- Beam of a toy plane that circles a mast, driven by its own propeller.
- Datum: the mast's point, z up. The point's sides lean 16° and its tip radius is 0.55 mm.
- Outer end: a gearbox with a flat wing, 12 × 2.8 mm, that slides in 11.5 mm; its centre then lies 11.5 mm beyond the beam. With propeller, 7.5 g.
- Other end: a coin cup with a tongue 12 × 2.8 mm, 8 mm long. Its middle lies 23.5 mm beyond the beam; 13 g with coins.
- Solar panel, 8 g, on a 4.4 mm wide strut that clips on a 2.5 mm bar; two 0.9 mm wires run to the gearbox. With the strut at 45°, the panel's middle lies about 3 mm from the mast's axis, toward the cup, and 13 mm above the point.
- It must right itself, and turn freely 30° off level.
- Piece within 155 × 100 × 40 mm.
- 200,000 a year.

To right itself, the beam must carry its weight below the point. Its middle rises at about 45° to the pivot, and both ends run level 15.5 mm lower. The panel stands above the point, but its 8 × 13 = 104 g mm is under a third of what the cup alone sets against it, 25 mm below the point: 13 × 25 = 325. A hollow cone rests on the point with its sides 50° from the axis, which leaves 34° of tilt.

Balance sets the lengths. The ends lie 96.5 and 41 mm out, so the gearbox makes 7.5 × 108 = 810 g mm and the cup 13 × 64.5 = 840. The panel lies almost over the mast and adds only 8 × 3 = 24 on the cup's side. The beam's own weight pulls toward the gearbox, and the choice of coins settles the rest. At 137.5 mm the beam fits the box.

It is an ABS channel, open below, with walls of about 1.2 mm: light, stiff and easy to mould. Lips at each end grip the wing and the tongue, and windows above let the mould form them without slides. A slot holds the strut's bar, and two holes lead the wires under the beam.

The model, in FreeCAD:

```python
"""Arm: a cranked channel that hangs on the mast's point, with a sleeve at each end."""

import FreeCAD as App
import Part
from FreeCAD import Vector
from math import cos, hypot, radians, sin, tan

WALL = 1.1
DRAFT = 1.0
GRIP = 0.1  # how much narrower the sleeves are than the wing and the tongue; their walls spring
PLUG_GRIP = 0.05  # how tight the lips and ribs are on the thickness of the wing and the tongue; the core is fitted at tool trial
RIB_R = 2.0  # low, broad ribs in the flat seats
BAR = 2.5  # hinge bars for the strut
STRUT_SLOT = 4.7
WING_WIDTH = 12.0
WING_THICK = 2.8
ARM_WIDTH, ARM_DEPTH = 14.4, 5.1
ARM_APEX, ARM_DECK, ARM_KNEE, ARM_BENDS = 5.3, -15.5, 21.0, (4.0, 10.0)
ARM_ENDS = (-41.0, 96.5)
PIVOT_FLARE, PIVOT_DEPTH, PIVOT_R, PIVOT_BOSS = 50.0, 1.8, 0.8, 7.0  # the cone on the mast's point lets the arm hang 30 degrees off level
ARM_BAR = (-23.0, 0, ARM_DECK - 1.5)
ARM_SLOT_X = (-28.0, -9.0)
ARM_WIRE_HOLES = [(-30.0, side * 4.0) for side in (1, -1)]
SLEEVE_LENGTH = 8.0


def slab(x, y, z, draft=0.0):
    """A block between the limits x and y, drawn from z[0] to z[1] and narrowing by the draft."""
    (x0, x1), (y0, y1) = sorted(x), sorted(y)
    height = abs(z[1] - z[0])
    if not draft:
        return Part.makeBox(x1 - x0, y1 - y0, height, Vector(x0, y0, min(z)))
    ends = []
    for level, inset in ((z[0], 0), (z[1], height * tan(radians(draft)))):
        a, b, c, d = x0 + inset, x1 - inset, y0 + inset, y1 - inset
        ends.append(Part.makePolygon([Vector(a, c, level), Vector(b, c, level), Vector(b, d, level),
                                      Vector(a, d, level), Vector(a, c, level)]))
    return Part.makeLoft(ends, True, True)


def boss(d, z, draft=DRAFT):
    """Diameter d at its free end z[1], wider at its root z[0]."""
    height = abs(z[1] - z[0])
    return Part.makeCone(d / 2 + height * tan(radians(draft)), d / 2, height, Vector(0, 0, z[0]), Vector(0, 0, z[1] - z[0]))


def rod(d, start, end):
    way = Vector(*end) - Vector(*start)
    return Part.makeCylinder(d / 2, way.Length, Vector(*start), way)


def cross_bar(d, at, half):
    return rod(d, (at[0], -half, at[2]), (at[0], half, at[2]))


def both(half):
    return -half, half


def around(middle, size):
    return middle - size / 2, middle + size / 2


def sided(limits, side):
    return side * limits[0], side * limits[1]


def sleeve_lips(x, roof):
    """Two lips, and two low ribs under a roof, between which a wing or the cup's tongue is gripped."""
    top, rib = roof - WING_THICK + PLUG_GRIP / 2, roof - PLUG_GRIP / 2 + RIB_R
    return [*(slab(x, sided((WING_WIDTH / 2 - 1.8, WING_WIDTH / 2 + 0.4), side), (top, top - WALL)) for side in (1, -1)),
            *(rod(2 * RIB_R, (x[0], y, rib), (x[1], y, rib)).common(slab(x, both(WING_WIDTH), (roof - 1, roof + 0.1)))
              for y in both(WING_WIDTH / 4))]


def sleeve_windows(x, roof):
    """The openings over the lips, through which the mould forms them."""
    return [slab(x, sided((WING_WIDTH / 2 - 1.8, (WING_WIDTH - GRIP) / 2), side), (roof - 0.1, roof + 3), -DRAFT) for side in (1, -1)]


def under_arm(depth):
    """All that lies more than this depth under the arm's cranked top face."""
    rise = (ARM_APEX - ARM_DECK) / ARM_KNEE
    deck, apex = ARM_DECK - depth, ARM_APEX - depth * hypot(1, rise)
    knee, left, right = (apex - deck) / rise, ARM_ENDS[0] - 20, ARM_ENDS[1] + 20
    top = [Vector(x, -30, z) for x, z in ((left, deck), (-knee, deck), (0, apex), (knee, deck), (right, deck))]
    radii = (ARM_BENDS[0] + depth, ARM_BENDS[1] - depth, ARM_BENDS[0] + depth)
    edges = []
    last = top[0]
    for before, corner, after, radius in zip(top, top[1:], top[2:], radii):
        u, v = (before - corner).normalize(), (after - corner).normalize()
        half = u.getAngle(v) / 2
        start, end = corner + u * (radius / tan(half)), corner + v * (radius / tan(half))
        middle = corner + (u + v).normalize() * (radius / sin(half) - radius)
        edges.append(Part.LineSegment(last, start).toShape())
        edges.append(Part.Arc(start, middle, end).toShape())
        last = end
    for point in (top[-1], Vector(right, -30, -40), Vector(left, -30, -40), top[0]):
        edges.append(Part.LineSegment(last, point).toShape())
        last = point
    return Part.Face(Part.Wire(edges)).extrude(Vector(0, 60, 0))


ARM_SLEEVES = [(ARM_ENDS[0] + 1.2, ARM_ENDS[0] + SLEEVE_LENGTH - 1.2), (ARM_ENDS[1] - 5.2, ARM_ENDS[1] - 1.2)]
ARM_ROOF = ARM_DECK - 1.2

keel = ARM_DECK - ARM_DEPTH
channel = under_arm(ARM_DECK - ARM_ROOF).common(
    slab((ARM_ENDS[0] - 1, ARM_ENDS[1] + 1), both(WING_WIDTH / 2 + 0.15), (keel - 1, ARM_APEX), DRAFT / 2))

arm = slab(ARM_ENDS, both(ARM_WIDTH / 2 + 0.1), (keel - 1, ARM_APEX), DRAFT / 2)
arm = arm.common(under_arm(0)).removeSplitter()
arm = arm.makeFillet(0.9, [e for e in arm.Edges
                           if abs(e.CenterOfMass.y) > WING_WIDTH / 2 and e.CenterOfMass.z > ARM_DECK - 0.1])
arm = arm.cut(under_arm(ARM_DEPTH)).cut(channel)
arm = arm.fuse(slab(around(ARM_BAR[0], 4.4), both(STRUT_SLOT / 2 + WALL), (ARM_BAR[2] - 1.5, ARM_ROOF + 0.3), -DRAFT)).removeSplitter()
for z in (keel, ARM_APEX):
    arm = arm.cut(slab(ARM_SLOT_X, both(STRUT_SLOT / 2), (ARM_BAR[2], z), -DRAFT))
arm = arm.fuse(cross_bar(BAR, ARM_BAR, STRUT_SLOT / 2 + 0.3)).removeSplitter()
arm = arm.fuse(boss(PIVOT_BOSS, (ARM_APEX, -PIVOT_DEPTH)).common(under_arm(WALL / 2))).removeSplitter()

flare = radians(PIVOT_FLARE)
r, z = PIVOT_R * cos(flare), PIVOT_R * (sin(flare) - 1)
halfway = (flare + radians(90)) / 2
outline = Part.makePolygon([Vector(0, 0, 0), Vector(0, 0, -PIVOT_DEPTH),
                            Vector(r + (z + PIVOT_DEPTH) * tan(flare), 0, -PIVOT_DEPTH), Vector(r, 0, z)])
tip = Part.Arc(Vector(r, 0, z), Vector(PIVOT_R * cos(halfway), 0, PIVOT_R * (sin(halfway) - 1)), Vector(0, 0, 0)).toShape()
pivot = Part.Face(Part.Wire(outline.Edges + [tip])).revolve(Vector(0, 0, 0), Vector(0, 0, 1), 360)
arm = arm.cut(pivot)

for x in ARM_SLEEVES:
    arm = arm.fuse(sleeve_lips(x, ARM_ROOF)).removeSplitter()
    for side in (1, -1):
        arm = arm.fuse(slab(x, sided(((WING_WIDTH - GRIP) / 2, WING_WIDTH / 2 + 0.4), side), (ARM_ROOF + 0.1, ARM_ROOF - WING_THICK))).removeSplitter()
    arm = arm.cut(sleeve_windows(x, ARM_ROOF))
for at in ARM_WIRE_HOLES:
    arm = arm.cut(Part.makeCylinder(1.1, 2, Vector(*at, ARM_DECK - 2)))

result = arm.removeSplitter()
Part.show(result)
```
